This crossbar joins the tops of two posts and carries the head of a spot welder. The posts are 40 mm square and stand 660 mm apart between centres. Each has a corner bracket on its inner and its outer flank, with a 40 mm leg that lies under the bar and takes an M8 screw. The head hangs from the underside on a 40 mm square column with the same brackets, and it must clamp anywhere within 100 mm either side of the middle. Welding pushes the column up with 80 N, 92 mm ahead of the bar's centreline. The bar should give less than 0.2 mm at the middle. We need 300 a year.

The head has to clamp at any place, so the bar needs a continuous slot rather than rows of holes. A 40 x 40 mm slotted profile in 6063-T6 has one on every face. The lower slot takes the nuts of both the posts and the column, and the bar's width matches theirs.

Its second moment of area is about 100,000 mm4. As a simple beam over 660 mm it bends by 80 x 660³ / (48 x 70,000 x 100,000) = 0.07 mm at the middle, and the stress is under 3 MPa. The twist of 80 x 0.092 = 7.4 N·m goes into the brackets on both posts.

The length follows from the outer brackets. They end 330 + 20 + 40 = 390 mm from the middle, so 800 mm covers them with 10 mm to spare at each end. The bar is sawn to length and needs no machining.

The model, in FreeCAD:

```python
"""Beam, drawn standing on one end: its length runs up z from 0, so the middle of the bar is at z = 400."""

import FreeCAD as App
import Part
from FreeCAD import Vector
import math

PROFILE, PROFILE_R, SLOT_W = 40, 3, 8.2
SLOT_LIP, SLOT_ROOM, SLOT_WALL, SLOT_FLOOR, SLOT_DEPTH, SLOT_R = 4.3, 20.5, 8.2, 10.6, 13, 0.5
CORE_D, VOID, VOID_AT, VOID_R = 6.8, 6, 15, 1.5
HALF = PROFILE / 2
BEAM_L = 800


def outline(corners):
    """A face through corners (x, y, radius)."""
    points = [Vector(x, y, 0) for x, y, radius in corners]
    arcs = []
    for i, point in enumerate(points):
        radius = corners[i][2]
        back = (points[i - 1] - point).normalize()
        ahead = (points[(i + 1) % len(points)] - point).normalize()
        half_angle = back.getAngle(ahead) / 2
        inward = (back + ahead).normalize()
        setback = radius / math.tan(half_angle)
        start = point + back * setback
        middle = point + inward * (radius / math.sin(half_angle) - radius)
        end = point + ahead * setback
        arcs.append((start, middle, end))
    edges = []
    for i, (start, middle, end) in enumerate(arcs):
        edges.append(Part.Arc(start, middle, end).toShape())
        edges.append(Part.LineSegment(end, arcs[(i + 1) % len(arcs)][0]).toShape())
    return Part.Face(Part.Wire(edges))


def profile_section():
    """Four T-slots round a screw core, and a void in each corner."""
    half_slot = [(SLOT_W / 2, HALF), (SLOT_W / 2, HALF - SLOT_LIP), (SLOT_ROOM / 2, HALF - SLOT_LIP), (SLOT_ROOM / 2, HALF - SLOT_WALL), (SLOT_FLOOR / 2, HALF - SLOT_DEPTH)]
    side = [(HALF, HALF, PROFILE_R), *[(x, y, SLOT_R) for x, y in half_slot], *[(-x, y, SLOT_R) for x, y in half_slot[::-1]]]
    corners = [(c * x - s * y, s * x + c * y, r) for c, s in ((1, 0), (0, 1), (-1, 0), (0, -1)) for x, y, r in side]
    core = Part.Face(Part.Wire(Part.makeCircle(CORE_D / 2)))
    v = VOID / 2
    void = outline([(-v, -v, VOID_R), (v, -v, VOID_R), (v, v, VOID_R), (-v, v, VOID_R)])
    voids = [void.translated(Vector(x, y, 0)) for x in (-VOID_AT, VOID_AT) for y in (-VOID_AT, VOID_AT)]
    return outline(corners).cut([core, *voids]).Faces[0]


length = BEAM_L

bar = profile_section().extrude(Vector(0, 0, length))

result = bar
Part.show(result)
```
